A clamp's position sensor needs a housing that bolts over a window, 10 mm wide and 62 mm long, in the clamp's side and keeps out spatter and dust. Take the middle of the window as datum, x across and y along it, heights from the shell's gasket. Four M5 screws in steel sleeves, 6.9 mm across, stand at x -15.5, y ±27 and x 17, y ±12.5. The circuit board is 21.5 x 56 x 1 mm, from x -10.5 to 11, with its underside 2 mm up and screw holes at y ±10; its coils face the clamp, and its connector faces away. An M8 plug leaves toward +x, 6.3 mm up, with a tail 6.5 mm across and 7.5 mm long to be potted. Three 2 mm light pipes show on the -x side at y 0 and ±4.5, 7.5 mm up. The shell may rise 13 mm. Besides the 600 sensors a year, 600 plain caps for the opposite window are wanted, and the budget allows one simple tool for both.

With 1,200 mouldings a year from one tool, a simple mould pays. PBT-GF30 V0 is stiff and flame-retardant, which suits weld spatter. The tool opens straight, so the walls have 1° of draft, and the side holes for plug and light pipes are drilled afterwards. Undrilled, the same moulding is the cap.

A low brim, 5.2 mm high, carries the screws, and a hump rises to 11.9 mm only where board and plug need it. Most walls are 2 mm. Bosses 9.5 mm across surround the steel sleeves, which take the screws' force so that the plastic doesn't creep. Two sloping ribs at each end join hump and brim.

The board hangs on two posts with 1.7 mm holes for tapping screws. Near the plug, a 1.5 mm bulkhead crosses the snout. With the end wall it forms a pocket for the potting, which seals the plug and keeps resin off the board.

CAD program (CadQuery, mm):

```python
"""Sensor shell. The window's middle lies at x = OFFSET (21.5 mm) and y = 0; z runs up from the gasket."""

import cadquery as cq

OFFSET = 21.5
SENSOR_LEFT = -3
SENSOR_W = 47
SENSOR_L = 66
GASKET_T = 0.8
SLEEVE_D = 6.9
SENSOR_RIGHT = SENSOR_LEFT + SENSOR_W
BEVEL_X, BEVEL_Y, SENSOR_R = 33.5, 15.5, 3
BRIM_H, SHELL_H, WALL, DRAFT = 6 - GASKET_T, 12.7 - GASKET_T, 2, 1
HUMP_X, HUMP_L, SNOUT_W, HUMP_R = (9.5, 31.5), 47, 13, 1.5
RIB_X, RIB_W, RIB_H = (13.2, 27.8), 2.4, 3.5
SENSOR_SCREWS = ((6, 27), (6, -27), (38.5, 12.5), (38.5, -12.5))
BOSS_D, POST_D, POST_Y, POST_HOLE = 9.5, 4.6, 10, 1.7
BOARD_T = 1
BOARD_Z = 2
LAMP_Y = (0, 4.5, -4.5)
PIPE_HOLE = 2.1
PIPE_Z = 7.5
PLUG_TAIL_D = 6.5
PLUG_TAIL_L = 7.5
PLUG_Z = 6.3
BULKHEAD_X = 37.6
BULKHEAD_T = 1.5


def obround(start, width):
    """A slot from a screw out past the nearest edge of the brim."""
    x, y = start
    if x < HUMP_X[0]:
        return cq.Workplane().moveTo(x, 1.5 * y).slot2D(abs(y) + width, width, 90)
    return cq.Workplane().moveTo(1.5 * x, y).slot2D(x + width, width)


def mirrored(*half):
    return [*half, *((x, -y) for x, y in reversed(half))]


def rounded(points, radius):
    wire = cq.Workplane().polyline(points).close().val()
    return cq.Workplane(obj=wire.fillet2D(radius, wire.Vertices())).toPending()


BRIM = mirrored((SENSOR_LEFT, -SENSOR_L / 2), (BEVEL_X, -SENSOR_L / 2), (SENSOR_RIGHT, -BEVEL_Y))


def brim_sketch():
    return rounded(BRIM, SENSOR_R)


def hump_sketch(wall=0.0):
    left, right, tip, end, neck = HUMP_X[0] + wall, HUMP_X[1] - wall, SENSOR_RIGHT - wall, HUMP_L / 2 - wall, SNOUT_W / 2 - wall
    return rounded(mirrored((left, -end), (right, -end), (right, -neck), (tip, -neck)), HUMP_R - wall / 4)


def shell_skin():
    shell = brim_sketch().extrude(BRIM_H, taper=DRAFT)
    shell = shell.union(hump_sketch().extrude(SHELL_H, taper=DRAFT))
    foot, crest = SENSOR_L / 2 - 0.3, HUMP_L / 2 - 0.3
    for x in RIB_X:
        wedge = (
            cq.Workplane("YZ", origin=(x, 0, 0))
            .polyline([(-foot, BRIM_H), (foot, BRIM_H), (crest, BRIM_H + RIB_H), (-crest, BRIM_H + RIB_H)])
            .close()
            .extrude(RIB_W, both=True)
        )
        rib = cq.Workplane(origin=(x, 0, BRIM_H)).rect(RIB_W, SENSOR_L).extrude(RIB_H, taper=DRAFT)
        shell = shell.union(rib.intersect(wedge))
    return shell


def make_blanking_cap():
    """The sensor's moulding, left empty; it closes the window that the sensor doesn't use."""
    skin = shell_skin()

    cavity = brim_sketch().offset2D(-WALL).extrude(BRIM_H - WALL, taper=DRAFT)
    for screw in SENSOR_SCREWS:
        cavity = cavity.cut(obround(screw, BOSS_D).extrude(BRIM_H - WALL, taper=-DRAFT))
    shell = skin.cut(cavity).cut(hump_sketch(WALL).extrude(SHELL_H - WALL, taper=DRAFT))

    bulkhead = (
        cq.Workplane(cq.Plane((BULKHEAD_X, 0, SHELL_H - WALL), (1, 0, 0), (0, 0, -1)))
        .rect(BULKHEAD_T, SNOUT_W + 2 * WALL)
        .extrude(SHELL_H - WALL, taper=DRAFT)
    )
    shell = shell.union(bulkhead.intersect(skin))

    post_h = SHELL_H - WALL - BOARD_Z - BOARD_T
    posts = cq.Workplane(origin=(OFFSET, 0, BOARD_Z + BOARD_T)).pushPoints([(0, -POST_Y), (0, POST_Y)])
    shell = shell.union(posts.circle(POST_D / 2).extrude(post_h, taper=-DRAFT))
    post_holes = cq.Workplane(origin=(OFFSET, 0, BOARD_Z + BOARD_T)).pushPoints([(0, -POST_Y), (0, POST_Y)])
    shell = shell.cut(post_holes.circle(POST_HOLE / 2).extrude(post_h - 0.4))

    sleeves = cq.Workplane().pushPoints(SENSOR_SCREWS).circle(SLEEVE_D / 2).extrude(BRIM_H)
    return shell.cut(sleeves)


plug_hole = cq.Workplane("YZ", origin=(SENSOR_RIGHT, 0, PLUG_Z)).circle(PLUG_TAIL_D / 2).extrude(-PLUG_TAIL_L)
pipe_holes = (
    cq.Workplane("YZ", origin=(HUMP_X[0], 0, PIPE_Z))
    .pushPoints([(y, 0) for y in LAMP_Y])
    .circle(PIPE_HOLE / 2)
    .extrude(WALL + 1)
)

result = make_blanking_cap().cut(plug_hole).cut(pipe_holes)
```
